Job: hold the buyer's stepper in line with a ball screw, with no adjustment at assembly. Datum is the screw's axis and the plate's inner face.

- Motor, on the outer face: NEMA 34, 86 mm square, 73 mm pilot, M5 screws on a 69.6 mm square, up to 4 kg, 2.5 N m at most.
- Base: a tongue 64 mm wide runs 9 mm under the plate, its top 40 mm below the axis. A 2 mm shoulder on it meets the inner face. Two M4 screws come up through it, 26 mm each side and 4 mm from the inner face.
- Two braces, 10 mm thick, meet the inner face 50 mm each side, with M4 threads level with the axis and 20 mm below it.
- The machine bed lies 45 mm below the axis; don't touch it.

Indoor use; 300 a year.

Without adjustment, the tongue has to place the plate. I cut a notch 64.12 mm wide that straddles it: the notch's roof sets the height, its sides the centre, and the shoulder the distance. The lower edge stays 0.5 mm above the bed.

The plate is 110 mm wide, to cover both braces, and 10 mm thick, which gives the motor's M5 screws two diameters of thread. It is milled from 6061-T6 flat bar, bored and anodised. The pilot bore is 73.05 mm with a small lead-in chamfer.

The brace screws go in from the motor side, with heads sunk 4.5 mm so that nothing stands out of the face. The M4 threads for the tongue are 9.5 mm deep and end clear of the pilot bore. Between that bore and the notch only 3.5 mm is left; the low axis forces this, and the tongue lies directly under it.

CAD program (CadQuery, mm):

```python
"""Motor plate."""

import math
import cadquery as cq

PITCH = {2: 0.4, 3: 0.5, 4: 0.7, 5: 0.8, 6: 1, 8: 1.25}
CLEAR = {3: 3.4, 4: 4.5, 5: 5.5, 6: 6.6, 8: 9}
COUNTERBORE = {3: 6, 4: 7.5, 5: 10, 6: 11, 8: 14}
SHORT_TAP = {3: 6, 4: 8, 5: 10, 6: 12}  # depth of a blind thread
LONG_TAP = {4: 9.5, 5: 11.5}  # for screws that go in about 2 d
RUN_OUT = 3  # pitches that the drill goes past a blind thread
POINT = 140  # drill point
LEAD_IN = 0.5
FLOOR = 17  # height of the braces' feet above the machine bed
SHOULDER_H = 2  # the plate is pushed against the tongue's shoulder while its screws are tightened
AXIS = 45  # height of the screw
TONGUE_W = 64
TONGUE_T = 7
TONGUE_SEAT = TONGUE_T - SHOULDER_H  # the step that the motor plate stands in
MOTOR_W = 110
MOTOR_T = 10
MOTOR_TOP = 93
MOTOR_LIFT = 0.5  # the plate stands on the tongue, clear of the machine
MOTOR_PILOT = 73.05  # NEMA 34 pilot
MOTOR_HOLES = 69.6  # NEMA 34 bolt square
NOTCH_W = TONGUE_W + 0.12  # keys the plate on the tongue
TONGUE_SCREW_X = 4  # from the plate's inner face
TONGUE_SCREW_Y = 26
ARM_T = 10
ARM_Y = (MOTOR_W - ARM_T) / 2
ARM_SCREW_Z = (8, 28)  # M4, above the floor
ARM_SINK = 4.5  # their heads lie below the motor face
SIDES = (1, -1)
ARM_SCREWS = [(side * ARM_Y, FLOOR + z - AXIS) for side in SIDES for z in ARM_SCREW_Z]


def blind_hole(d, depth, core, drilled):
    """Runs down from z = 0: d wide to depth, then as the drill left it."""
    tip = core / 2 / math.tan(math.radians(POINT / 2))
    return (
        cq.Workplane("XZ")
        .polyline([(0, 0), (0, -drilled - tip), (core / 2, -drilled), (core / 2, -depth), (d / 2, -depth), (d / 2, 0)])
        .close()
        .revolve(360, (0, 0, 0), (0, 1, 0))
    )


def tapped_hole(d, depth=None):
    depth = depth or SHORT_TAP[d]
    return blind_hole(d, depth, d - PITCH[d], depth + RUN_OUT * PITCH[d])


notch = cq.Workplane("XY", origin=(0, -AXIS, 0)).box(NOTCH_W, TONGUE_SEAT, MOTOR_T, centered=(True, False, False))

plate = (
    cq.Workplane("XY", origin=(0, MOTOR_LIFT - AXIS, 0))
    .box(MOTOR_W, MOTOR_TOP - MOTOR_LIFT, MOTOR_T, centered=(True, False, False))
    .cut(notch)
    .faces(">Z")
    .workplane(origin=(0, 0, MOTOR_T))
    .hole(MOTOR_PILOT)
    .edges("%CIRCLE")
    .chamfer(LEAD_IN)
    .faces(">Z")
    .workplane(origin=(0, 0, MOTOR_T))
    .rarray(MOTOR_HOLES, MOTOR_HOLES, 2, 2)
    .hole(5)
    .faces(">Z")
    .workplane(origin=(0, 0, MOTOR_T))
    .pushPoints(ARM_SCREWS)
    .cboreHole(CLEAR[4], COUNTERBORE[4], ARM_SINK)
)

tongue_hole = tapped_hole(4, LONG_TAP[4]).rotate((0, 0, 0), (1, 0, 0), 90)
for side in SIDES:
    plate = plate.cut(tongue_hole.translate((side * TONGUE_SCREW_Y, TONGUE_SEAT - AXIS, TONGUE_SCREW_X)))

result = plate
```
